Behind the robot's display we need a plate that clamps it, carries the boards and passes a 10 N push on the screen to the neck bracket. Datum: display centre, seen from behind, mm.

- Face bosses with M3 inserts: (±134, 0), (±134, ±52), (±86, ±99).
- Screen surround, 2.9 mm screws: (±114.75, ±60), (±38, ±87).
- Main board, holes 110 x 70 about (0, 18); voice board, 62 x 22 about (0, -46). Both use clinch standoffs for 4.2 holes.
- Neck bracket: clinch standoffs for 7.1 holes at (±45.1, -43.6), (±68.4, 43.3).
- Display socket, 32 x 6, at (0, 68); the touch glass's flat cable at (58, 68). The cable leads to the touch controller, a board of 32 x 20 stuck flat to the plate at (90, 68).
- Keep clear: microphone board below y = -100 for x within ±78; camera board above y = 99 for x within ±19.

All bosses end level, 1.35 mm behind the display's back. A foam frame, 2 mm thick and 202 x 153 inside, is squeezed into that gap. The display gives off 4 W and there is no fan. Yearly need: 1,000.

All the bosses end at one level, so a flat plate serves: 2 mm aluminium 5052-H32, laser cut. It is light, and it spreads the display's heat.

The plate is 284 x 186 mm with its corners cut off, where nothing is fastened. Four ears, 12 mm wide, reach out to the bosses at y = ±99. They start at x = 80, so they pass the microphone board by 2 mm.

Eighteen holes of 3.6 mm take the fasteners of face and surround. The standoffs' holes are reamed to 4.2 and 7.1 mm, because a clinched standoff holds only in a true hole.

A slot of 40 x 12 mm leaves room for the display's plug, and one of 10 x 16 mm for the flat cable. Three large windows, one of 96 x 60 and two of 22 x 100 mm, save weight and let air reach the display's back. Leads cross the edges, so the plate is tumbled to deburr it.

The part in CadQuery (millimetres):

```python
"""Carrier. Clamps the display and carries the boards."""

import cadquery as cq

LCD_SOCKET_Y = 68
CARRIER_T = 2
CARRIER = (284, 186)
CARRIER_CORNER = (28, 33)
CARRIER_EAR = 12
CARRIER_WINDOW, SIDE_WINDOW, SIDE_WINDOW_AT = (96, 60), (22, 100), (86, -16)  # they lighten it and air the display's back
BEZEL_SCREWS = (229.5, 120)
BAR_SCREWS = (76, 174)
FACE_SCREWS = (268, 52)
PILLARS = (172, 198)
MAIN_HOLES = (110, 70)
MAIN_Y = 18
VOICE_HOLES = (62, 22)
VOICE_Y = -46
TOUCH_SLOT_X = 58
BRACKET_FOOT = (36, -124)
BRACKET_LEAN = 15
BRACKET_SCREWS = ((12, 80), (12, 170))
CLEAR = {2.2: 2.6, 2.9: 3.6, 3: 3.6, 4: 4.8, 5: 5.8, 6: 7}  # ISO 273, coarse
STANDOFF_D = {3: 4.2, 4: 7.1}


def grid(size, y=0):
    return [(i * size[0] / 2, y + j * size[1] / 2) for i in (1, -1) for j in (1, -1)]


def window(size, radius, spots):
    return cq.Workplane("XY").pushPoints(spots).rect(*size).extrude(CARRIER_T).edges("|Z").fillet(radius)


BRACKET_EDGE = cq.Location((*BRACKET_FOOT, 0), (0, 0, 1), -BRACKET_LEAN)
BRACKET_SCREW_SPOTS = [(i * x, y) for i in (1, -1) for x, y, _ in ((BRACKET_EDGE * cq.Location((-inward, along, 0))).toTuple()[0] for inward, along in BRACKET_SCREWS)]
BEZEL_SCREW_SPOTS = grid(BEZEL_SCREWS) + grid(BAR_SCREWS)
FACE_SCREW_SPOTS = [(i * FACE_SCREWS[0] / 2, j * FACE_SCREWS[1]) for i in (1, -1) for j in (1, 0, -1)]
FACE_INSERT_SPOTS = FACE_SCREW_SPOTS + grid(PILLARS)
BOARD_SCREW_SPOTS = grid(MAIN_HOLES, MAIN_Y) + grid(VOICE_HOLES, VOICE_Y)

x, y = CARRIER[0] / 2, CARRIER[1] / 2
corner = [(x, y - CARRIER_CORNER[1]), (x - CARRIER_CORNER[0], y)]
right = [(u, -v) for u, v in reversed(corner)] + corner
# ears for the pillars, the hexagon standoffs that tie the face to the back of the head
ears = (
    cq.Workplane("XY")
    .pushPoints([(i * PILLARS[0] / 2, 0) for i in (1, -1)])
    .rect(CARRIER_EAR, PILLARS[1] + CARRIER_EAR)
    .extrude(CARRIER_T)
)
carrier = (
    cq.Workplane("XY")
    .polyline(right + [(-u, -v) for u, v in right])
    .close()
    .extrude(CARRIER_T)
    .union(ears)
    .edges("|Z")
    .fillet(4)
)
for d, spots in ((CLEAR[3], FACE_INSERT_SPOTS), (CLEAR[2.9], BEZEL_SCREW_SPOTS), (STANDOFF_D[3], BOARD_SCREW_SPOTS), (STANDOFF_D[4], BRACKET_SCREW_SPOTS)):
    carrier = carrier.faces(">Z").workplane(origin=(0, 0, 0)).pushPoints(spots).hole(d)

result = (
    carrier
    .cut(window((40, 12), 2, [(0, LCD_SOCKET_Y)]))
    .cut(window((10, 16), 2, [(TOUCH_SLOT_X, LCD_SOCKET_Y)]))
    .cut(window(CARRIER_WINDOW, 8, [(0, MAIN_Y)]))
    .cut(window(SIDE_WINDOW, 8, [(i * SIDE_WINDOW_AT[0], SIDE_WINDOW_AT[1]) for i in (1, -1)]))
)
```
